- Rear half of a hand control for a wheelchair's lift. The forefinger holds a safety key on this side while the thumb works the front.
- Datum: the joint plane with the front half; y = 0 at the hanging clip's screw, y upward.
- Front half's rim: 52 mm wide at most, from y = -98 to 28, narrowing to 40 mm below.
- Circuit board: 30 x 96 x 1.6 mm, half its thickness on this side, from y = -71 to 25.
- Two 2.9 x 13 tapping screws pass through here into the front, at y = 20 and -60.
- Safety key: 15 mm crown at y = -42. Its 19 mm skirt needs 7.2 mm between board and case.
- Spring clip outside, 20 mm wide, on one 2.9 x 6.5 tapping screw.
- Cable grommet: 7 mm neck at the lower end, half in each shell.
- Hand-held, sometimes dropped; 5 V inside.
- 600 a year.

A hand-held shell with posts, openings and rounded edges is a moulding, and ABS takes knocks and holds tapping screws.

The half is 10 mm deep with a 2 mm wall, which leaves exactly the 7.2 mm that the key's skirt needs above the board. Its outside edge is rounded by 4 mm for the hand.

Two posts reach down to the board, so the closing screws clamp it between the halves without further fixings. The screw heads sit in counterbores 4.6 mm deep. That hides them from the fingers and lets 13 mm screws reach 7.6 mm into the front half. A third, shorter post has a 2.3 mm pilot hole for the clip's screw and stops 2.2 mm above the board.

The key's opening is 15.6 mm, 0.3 mm clear all round. Walls draft 3°, so the shell leaves the mould straight.

CAD program (CadQuery, mm):

```python
"""Pendant back."""

import math
import cadquery as cq

PCB_T = 1.6
PENDANT_T = 10
PENDANT_WALL = 2
PENDANT_PILOT = 2.3
PENDANT_EDGE = [(-10, -88, 10), (10, -88, 10), (18, -20, 8), (17, 20, 8), (-17, 20, 8), (-18, -20, 8)]
BUTTON_D = 15
PENDANT_SCREW_Y = (20, -60)
PENDANT_SEAT = 5.4
ENABLE_Y = -42  # a third key, on the back, which the forefinger holds while the thumb presses up or down


def polar(circle, angle):
    """The point of a circle (x, y, radius) at an angle."""
    x, y, r = circle
    return (x + r * math.cos(math.radians(angle)), y + r * math.sin(math.radians(angle)))


def outline(circles):
    """The belt round circles (x, y, radius), anticlockwise."""
    normals = []
    for (xa, ya, ra), (xb, yb, rb) in zip(circles, circles[1:] + circles[:1]):
        dx, dy = xb - xa, yb - ya
        normals.append(math.degrees(math.atan2(dy, dx) - math.acos((ra - rb) / math.hypot(dx, dy))))
    belt = cq.Workplane("XY").moveTo(*polar(circles[0], normals[-1]))
    for k, circle in enumerate(circles):
        arrive, leave = normals[k - 1], normals[k]
        wrap = (leave - arrive) % 360
        belt = belt.threePointArc(polar(circle, arrive + wrap / 2), polar(circle, leave))
        if k < len(circles) - 1:
            belt = belt.lineTo(*polar(circles[k + 1], leave))
    return belt.close()


def cone(r1, r2, y, bottom, top):
    return cq.Solid.makeCone(r1, r2, top - bottom, cq.Vector(0, y, bottom))


RELIEF_D, RELIEF_Y = 7, PENDANT_EDGE[0][1] - PENDANT_EDGE[0][2]
CEILING = PENDANT_T - PENDANT_WALL


def pendant_room():
    room = outline([(x, y, r - PENDANT_WALL) for x, y, r in PENDANT_EDGE]).extrude(CEILING, taper=3)
    return room.faces(">Z").edges().fillet(2)


def relief_notch():
    return cq.Workplane("XZ", origin=(0, RELIEF_Y + 5, 0)).circle(RELIEF_D / 2).extrude(10)


def pendant_shell():
    """Half of the case, with its rim on z = 0 and its crown above."""
    shell = outline(PENDANT_EDGE).extrude(PENDANT_T, taper=3).faces(">Z").edges().fillet(4)
    shell = shell.cut(pendant_room()).cut(relief_notch())
    for y in PENDANT_SCREW_Y:
        shell = shell.union(cone(3, 3.2, y, PCB_T / 2, CEILING))
    return shell


part = pendant_shell()
for y in PENDANT_SCREW_Y:
    part = part.union(cone(4.4, 4.6, y, 1.6, CEILING))
part = part.union(cone(3, 3.2, 0, 3, CEILING))
for y in PENDANT_SCREW_Y:
    part = part.cut(cone(3, 3.15, y, PENDANT_SEAT, PENDANT_T))

result = (
    part.faces(">Z")
    .workplane(origin=(0, 0, PENDANT_T))
    .pushPoints([(0, y) for y in PENDANT_SCREW_Y])
    .hole(3.2)
    .pushPoints([(0, 0)])
    .hole(PENDANT_PILOT)
    .pushPoints([(0, ENABLE_Y)])
    .hole(BUTTON_D + 0.6, 3)
)
```
